Two of these bevel gears, meshing with each other, turn the drive of a floor toy from an upright shaft to a level axle, 1:1. With two in each toy, 200,000 are needed a year. Measure from the point where the two axes cross at right angles. Both shafts are 2 mm steel, knurled where the gear sits; the upright one ends 3 mm from that point, while the axle runs straight through it. A bearing face stands 7.15 mm out along each shaft. A floor 5.8 mm from the axle limits the gear's radius. The shaft turns at up to 175 rpm with 18 mN m, and with 70 when the motor stalls while a child holds the wheels. The gears are greased, and some damp and dust get in.

The stalled motor sets the tooth size. With a pitch radius of 4.8 mm the teeth work at about 3.9 mm on average, so 70 mN m is 18 N on a tooth some 2.3 mm wide. Twelve teeth of module 0.8 see about 40 MPa at the root. Module 0.5 on the same radius would see over 50, too near acetal's 65 or so.

I choose acetal for its strength, low friction and indifference to damp; greased, it can run on its own kind at this speed. One mould serves both gears, as the ratio is 1:1.

The hub runs from 2.7 to 7 mm, which gives the 1.96 mm bore a long grip on the knurl and leaves 0.15 mm to the bearing face. The gate sits on the hub's inner end, inside the teeth, where nothing runs against it. The teeth reach 5.3 mm radius, 0.5 clear of the floor.

The part in CadQuery (millimetres):

```python
"""Mitre gear."""

import math
import cadquery as cq

PIN_DRAFT = 0.6
PRESS_D = 1.96
MODULE = 0.5
BACKLASH = 0.1
MITRE_MODULE = 0.8
MITRE_TEETH = 12
MITRE_R = MITRE_MODULE * MITRE_TEETH / 2
MITRE_TOE, MITRE_HUB, MITRE_HEEL = 3, 7, 0.99  # from the point where the two axes cross; the teeth end at this share of the back cone
MITRE_NOSE, MITRE_NOSE_D = 2.7, 4.3  # the hub's inner end, which takes the gate


def slope(degrees):
    return math.tan(math.radians(degrees))


def faceted(low, high):
    """A solid between two polygons, with flat facets."""
    rings = [low, high, *zip(low, low[1:] + low[:1], high[1:] + high[:1], high)]
    faces = [cq.Face.makeFromWires(cq.Wire.makePolygon(ring, close=True)) for ring in rings]
    return cq.Solid.makeSolid(cq.Shell.makeShell(faces))


def turned(profile):
    """A profile of (radius, z) revolved about an upright axis."""
    return cq.Workplane("XZ").polyline(profile).close().revolve(360, (0, 0, 0), (0, 1, 0))


def bore(d, z0, z1, lead=0.3):
    """A hole or seat, with a lead-in at its mouth z0."""
    way = math.copysign(1, z1 - z0)
    return turned([(0, z0), (d / 2 + lead, z0), (d / 2, z0 + way * lead), (d / 2, z1), (0, z1)])


def boss(mouth, root, d):
    """A drafted boss, d across at its mouth and wider toward its root."""
    return turned([(0, mouth), (d / 2, mouth), (d / 2 + abs(root - mouth) * slope(PIN_DRAFT), root), (0, root)])


def pitch_r(teeth):
    return MODULE * teeth / 2


def half_tooth(teeth, shift, radius):
    """Half the angle of a 20 degree involute tooth at that radius."""
    angle, base = math.radians(20), pitch_r(teeth) * math.cos(math.radians(20))
    there = math.acos(min(base / radius, 1))
    return math.degrees((MODULE * (math.pi / 2 + 2 * shift * math.tan(angle)) - BACKLASH) / (2 * pitch_r(teeth)) + math.tan(angle) - angle - math.tan(there) + there)


def make_mitre_gear():
    """Its pitch cone's apex is the origin, and its back looks to +z."""
    r, m, virtual = MITRE_R, MITRE_MODULE, MITRE_TEETH * math.sqrt(2)
    root, toe = (r - 1.15 * m / math.sqrt(2), r + 1.15 * m / math.sqrt(2)), MITRE_TOE / r
    flank = [(m * k / math.sqrt(2), m * (virtual / 2 + k) * math.radians(half_tooth(virtual, 0, MODULE * (virtual / 2 + k)))) for k in (-1.4, -0.3, 0.35, 0.95)]
    heel = [cq.Vector(r + rise, -half, r - rise) for rise, half in flank] + [cq.Vector(r + rise, half, r - rise) for rise, half in flank[::-1]]
    tooth = cq.Workplane(obj=faceted([p * (toe + 0.02) for p in heel], [p * MITRE_HEEL for p in heel]))

    gear = turned([(0, root[1] * toe), (root[0] * toe, root[1] * toe), root, (root[0], root[1] + 0.5), (3.05, root[1] + 0.5), (3, MITRE_HUB), (0, MITRE_HUB)])
    gear = gear.union(boss(MITRE_NOSE, MITRE_R, MITRE_NOSE_D))
    for i in range(MITRE_TEETH):
        gear = gear.union(tooth.rotate((0, 0, 0), (0, 0, 1), i * 360 / MITRE_TEETH))
    return gear.cut(bore(PRESS_D, MITRE_HUB, 0))


result = make_mitre_gear()
```
